- **Job:** wheel centre of a small indoor robot car. It carries a rubber tyre and sits on a gearmotor's shaft. A teacher must be able to remove it with a screwdriver.
- **Datum:** the gearbox's outer face.
- **Shaft:** nylon, 5.4 mm diameter, 9 mm long, with two flats 3.7 mm apart over its last 8 mm. Its end has a 1.6 mm pilot, 7 mm deep.
- **Near the shaft:** a ring 8.4 mm in diameter and 0.6 mm high.
- **Obstacles:** two M3 screw ends reach 4.7 mm out, 22.3 mm from the axis.
- **Tyre:** silicone, 7.4 mm wide, centred 8.85 mm out; bore 49.4 mm, with a central channel 53 mm in diameter and 2.8 mm wide. It needs about 4% stretch.
- **Outboard room:** 20 mm.
- **Loads:** 17 N radial, 80 N mm at stall.
- **Tooling:** moulds open in one direction, without side cores.
- **Quantity:** 40,000 a year.

ABS, injection moulded, gives rim, spokes and shaft socket in one piece.

The socket is 3.68 mm across its flats, 0.02 mm tight on the shaft. These flats have no draft, so they grip along their length and carry the stall torque. The round sides are 0.05 mm clear at the floor, so the hub can give. A 2 × 8 mm tapping screw clamps a 2.65 mm floor and enters the shaft by 5.35 mm.

The tyre seats are 51.4 mm in diameter and the ridge 55 mm, which stretches the tyre by 4%. The ridge's inboard face lies level with the spokes' inboard face. The mould parts there, so the ridge draws straight both ways. A 0.6 mm chamfer on its outboard edge helps the tyre on.

Five spokes, 4.8 mm wide, are slotted into legs of about 1.3 mm. The hub disc also has two through-holes and two blind pockets.

The model, in build123d:

```python
"""Wheel. z = 0 is the middle of the tread, 8.85 mm out from the gearbox's outer face; +z points outboard."""

from math import radians, tan
from build123d import *

UP = (Align.CENTER, Align.CENTER, Align.MIN)
DOWN = (Align.CENTER, Align.CENTER, Align.MAX)
DRAFT = 0.75  # degrees, on moulded walls
FINE_DRAFT = 0.55  # in bores
LEAD_IN = 0.3  # chamfer at the socket's mouth; the ridge has twice this
SHEET = 1.5  # thickness of the plate that the gearmotor is bolted to
PLATE_X = 22.4  # that plate's middle plane, from the car's centre line, as is WHEEL_X
WHEEL_SCREW = (2, 8, 3.8, 1.66)
BOX_THICK = 18.8
SHAFT_D = 5.4
SHAFT_FLATS = 3.7
SHAFT_OUT = 9  # on the wheel's side
WHEEL_X = 50.8
RIM_BORE, RIM_MOUTH, RIM_SEAT, RIM_WIDTH = 47.2, 48.6, 51.4, 7
RIDGE_D, RIDGE_WIDTH = 55, 2.8  # keeps the tyre on
SPOKES = 5
SPOKE_WIDTH = 4.8
SPOKE_SLOT = (11, 22.6, 2.2)  # from, to, width
SPOKE_Z = (-1.4, 2.8)
SPOKE_BLEND, SPOKE_EDGE = 1, 0.4  # into hub and rim; round the slots' outboard edges
HUB_D, HUB_BOSS, HUB_BOSS_LENGTH = 19, 8.4, 6
HUB_HOLE, HUB_POCKET, HUB_POCKET_FLOOR, HUB_HOLE_PITCH = 3, 2.6, 1.2, 12.7
HUB_GRIP = 0.02  # the socket is a push fit on the TT shaft: this much under its flats
HUB_PLAY = 0.05  # and, at its floor, this much over its diameter, so that the hub can give
BOX_X = PLATE_X + SHEET / 2  # inboard faces of the gearboxes
SHAFT_END = BOX_X + BOX_THICK + SHAFT_OUT - WHEEL_X  # in the wheel's coordinates


def widening(length):
    """What a finely drafted bore gains in diameter over a length."""
    return 2 * abs(length) * tan(radians(FINE_DRAFT))


def drafted(diameter, narrow_z, wide_z):
    """A finely drafted bore along z, which has its diameter at the narrow end."""
    with BuildPart() as cone:
        with Locations(Plane((0, 0, narrow_z), z_dir=(0, 0, wide_z - narrow_z))):
            Cone(diameter / 2, (diameter + widening(wide_z - narrow_z)) / 2, abs(wide_z - narrow_z), align=UP)
    return cone.part


low, high = SPOKE_Z
edge, ridge = RIM_WIDTH / 2, RIDGE_WIDTH / 2
slot_from, slot_to, slot_width = SPOKE_SLOT
with BuildPart() as spoke:
    with BuildSketch(Plane.XY.offset(low)):
        with Locations((HUB_BOSS / 2, 0)):
            Rectangle((RIM_MOUTH - HUB_BOSS) / 2, SPOKE_WIDTH, align=(Align.MIN, Align.CENTER))
    extrude(amount=high - low, taper=DRAFT)
    with BuildSketch(Plane.XY.offset(high).reverse()):
        with Locations(((slot_from + slot_to) / 2, 0)):
            SlotOverall(slot_to - slot_from, slot_width)
    extrude(amount=high - low, taper=DRAFT, mode=Mode.SUBTRACT)
with BuildPart() as socket:  # for the TT shaft; its flats have no draft, so that they grip all along
    add(drafted(SHAFT_D + HUB_PLAY, SHAFT_END, low - HUB_BOSS_LENGTH))
    Box(HUB_D, SHAFT_FLATS - HUB_GRIP, HUB_D, mode=Mode.INTERSECT)
with BuildPart() as wheel:
    with BuildSketch(Plane.XZ):  # rim, with the ridge that keeps the tyre on
        seat, top = RIM_SEAT / 2, RIDGE_D / 2
        lean = (edge - ridge) * tan(radians(2 * DRAFT))
        bore = [(RIM_MOUTH / 2, edge), (RIM_BORE / 2, low), (RIM_MOUTH / 2, -edge)]
        inboard = [(seat - lean, -edge), (seat, -ridge), (top, -ridge)]
        outboard = [(top - lean, ridge - 2 * LEAD_IN), (top - 2 * LEAD_IN, ridge), (seat, ridge), (seat - lean, edge)]
        Polygon(*bore, *inboard, *outboard, align=None)
    revolve(axis=Axis.Z)
    with BuildSketch(Plane.XY.offset(low)):
        Circle(HUB_D / 2)
    extrude(amount=high - low, taper=DRAFT)
    with PolarLocations(0, SPOKES):
        add(spoke.part)
    fillet(wheel.edges().filter_by(GeomType.HYPERBOLA) + wheel.edges().filter_by(GeomType.BSPLINE), SPOKE_BLEND)  # the spokes' sides, into rim and hub
    fillet([e for slot in wheel.faces().filter_by_position(Axis.Z, high - 0.01, high + 0.01)[0].inner_wires() for e in slot.edges()], SPOKE_EDGE)
    with Locations((0, 0, low)):
        Cone(HUB_BOSS / 2 - 0.1, HUB_BOSS / 2, HUB_BOSS_LENGTH, align=DOWN)
    add(socket.part, mode=Mode.SUBTRACT)
    chamfer(wheel.faces().sort_by(Axis.Z)[0].inner_wires()[0].edges(), LEAD_IN)
    with Locations((0, 0, high)):
        Cylinder(WHEEL_SCREW[0] / 2 + 0.1, high, align=DOWN, mode=Mode.SUBTRACT)
    with PolarLocations(HUB_HOLE_PITCH / 2, 2, 45):
        add(drafted(HUB_HOLE, low, high), mode=Mode.SUBTRACT)
    with PolarLocations(HUB_HOLE_PITCH / 2, 2, 135):
        add(drafted(HUB_POCKET, high - HUB_POCKET_FLOOR, low), mode=Mode.SUBTRACT)

result = wheel.part
```
